- Hand grip on the end of a lathe tool post's locking lever.
- Lever: 12 mm rod ending in a shoulder (the datum), then an M8 thread 19 mm long with a 2 mm neck at its root.
- Pulled sideways with 100 N many times a day, now and then with 250 N.
- Must sit well in an oily hand and not slip off outward.
- Room: 50 mm outward from the shoulder and 25 mm around the rod's axis.
- Hot chips, cutting oil and coolant.
- 3,000 a year, at low cost.

Oil, coolant and hot chips rule out many soft plastics; phenolic stands all three and needs no painting. At 3,000 a year a simple compression mould is worth having, and it forms the thread on a core that unscrews.

The shape serves both hand and mould. It widens from 20.5 at the lever to 25 mm, 29 mm further out, so a hand does not slide off. The same taper is the draft. The mould parts at the 25 mm rim, beyond which a 4 mm cap narrows to 21 with a 1 mm round.

The hole is 20 deep, so the 19 mm thread goes right in and the knob seats on the lever's shoulder. Around the thread there are at least 6 mm of phenolic, which is brittle and should not be thin where the pull comes in. The total length is 33 mm, enough for the palm and two fingers.

CAD program (build123d, mm):

```python
"""Knob."""

from build123d import *

LEVER_M = 8
KNOB_L, KNOB_D, KNOB_NECK_D, KNOB_END_D, KNOB_CAP, KNOB_ROUND = 33, 25, 20.5, 21, 4, 1
KNOB_HOLE = 20
ON_END = (Align.CENTER, Align.CENTER, Align.MIN)

with BuildPart() as knob:
    with BuildSketch(Plane.XZ):
        Polygon((0, 0), (KNOB_NECK_D / 2, 0), (KNOB_D / 2, KNOB_L - KNOB_CAP), (KNOB_END_D / 2, KNOB_L), (0, KNOB_L), align=None)
    revolve(axis=Axis.Z)
    fillet(knob.edges().group_by(Axis.Z)[-1], KNOB_ROUND)
    Cylinder(LEVER_M / 2, KNOB_HOLE, align=ON_END, mode=Mode.SUBTRACT)

result = knob.part
```
